Each side of a circuit breaker has openings through which add-on modules can reach the mechanism. Until a module is fitted, a removable blank closes them against fingers. Datum is the centre of the recess floor: x forward, y up.

- The recess is 14.8 × 12.2 mm and 1.0 deep. The blank may not stand proud, as breakers are mounted side by side.
- A port of 4.4 (x) × 4.7 mm (y), centred at x 2.3, goes through the floor. Its walls are 3.1 deep and free behind. It is there to hold the blank.
- An arc-shaped slot must be covered too. It reaches 7.0 behind the centre and 5.9 below it, and cuts into the port's lower rear corner.
- Moving parts begin 5 mm under the floor.
- A screwdriver beside the rear edge must pry it off undamaged. The case has a slot for it, 3.2 mm long (y) and as deep as the recess, which reaches 9.3 behind the centre. It is centred 3 below the datum on the left side, and 3 above it on the right.
- The same piece should fit the left and the right side.
- Yearly need: 400,000, in a material that doesn't feed a flame.

A plate of 14.6 × 12 × 1.0 mm fills the recess with 0.1 mm of play all round and covers both openings. It is symmetrical top to bottom, so turning it over lengthwise suits it to the other side.

Two hooks go through the port and catch behind its walls. Their barbs stand out 0.4 mm, and the port leaves 0.05 beside each hook, so each must bend 0.35 mm. At 0.75 thick and 3.55 long that strains the root by about 3% (1.5 × 0.75 × 0.35 / 3.55²). Unfilled PA6 takes this for a few fittings; a glass-filled grade could crack. The catch faces slope at 45 degrees, so prying pushes the hooks inward instead of tearing them off. A square rear edge lies flat on the floor, and the slot beside it is no deeper, so no blade gets under it. The underside of that edge therefore has a bevel along its whole length, 0.6 mm high and 1 mm deep, which lets in a blade 0.4 mm thick on either side of the breaker. The bevel reaches 0.7 mm over the arc-shaped slot, but the way in narrows there to 0.36 mm (0.7 × sin 31°), too little for a finger or for that blade.

It is injection moulded. A slot of 4 × 1 mm through the plate above each barb lets the mould's steel form the catch without a slide. The slots lie mostly over the recess floor beside the port. A corner of one, less than 1 mm wide, lies over the arc-shaped slot, which is far too small for a finger. The hooks narrow from 4 to 3.4 mm, as does that steel.

The part in CadQuery (millimetres):

```python
"""Side blank. Closes the accessory port; z = 0 is the floor of its recess."""

from math import radians, tan
import cadquery as cq

PITCH = 27
SHUT_OFF = 4  # the lean of faces on which the halves of a mould slide shut
HALF = PITCH / 2
BLANK_W = 14.6
BLANK_H = 12
BLANK_T = 1.0
PRY_H, PRY_DEEP = 0.6, 1  # bevel under the rear edge
HOOK_U, HOOK_W, HOOK_BARB, PORT_H, PORT_Z = 2.3, 4, 0.4, 4.7, 9.4  # snap hooks of the blank and their port

HOOK_DEEP, HOOK_V = HALF - BLANK_T - PORT_Z + 0.05, PORT_H / 2 - 0.05


def blank_slots(low=0):
    """Through them the mould forms the catches of the hooks."""
    return (
        cq.Workplane("XY", origin=(HOOK_U, 0, low))
        .pushPoints([(0, HOOK_V + 0.5), (0, -HOOK_V - 0.5)])
        .rect(HOOK_W, 1)
        .extrude(BLANK_T - low)
    )


def hook_taper():
    """The hooks narrow toward their tips, as does the steel that reaches through the slots"""
    depth = 2 * HOOK_DEEP
    tip = HOOK_W / 2 - depth * tan(radians(SHUT_OFF))
    return (
        cq.Workplane("XZ", origin=(HOOK_U, 0, 0))
        .polyline([(-HOOK_W / 2, 0), (-tip, -depth), (tip, -depth), (HOOK_W / 2, 0)])
        .close()
        .extrude(HOOK_V + 1, both=True)
    )


def pry_bevel():
    """Lets a screwdriver in under the rear edge, on either side of the breaker."""
    rear = -BLANK_W / 2
    return (
        cq.Workplane("XZ")
        .polyline([(rear, 0), (rear + PRY_DEEP, 0), (rear, PRY_H)])
        .close()
        .extrude(BLANK_H, both=True)
    )


# hooks, ramped at the back so that it can be pried off
hooks = (
    cq.Workplane("YZ", origin=(HOOK_U, 0, 0))
    .polyline([
        (HOOK_V, 0),
        (HOOK_V - 0.75, 0),
        (HOOK_V - 0.65, -HOOK_DEEP - 1.2),
        (HOOK_V - 0.1, -HOOK_DEEP - 1.2),
        (HOOK_V + HOOK_BARB, -HOOK_DEEP - HOOK_BARB),
        (HOOK_V, -HOOK_DEEP),
    ])
    .close()
    .extrude(HOOK_W, both=True)
    .mirror("XZ", union=True)
    .intersect(hook_taper())
)

blank = (
    cq.Workplane("XY")
    .rect(BLANK_W, BLANK_H)
    .extrude(BLANK_T)
    .union(hooks)
    .cut(blank_slots())
    .cut(pry_bevel())
)

result = blank
```
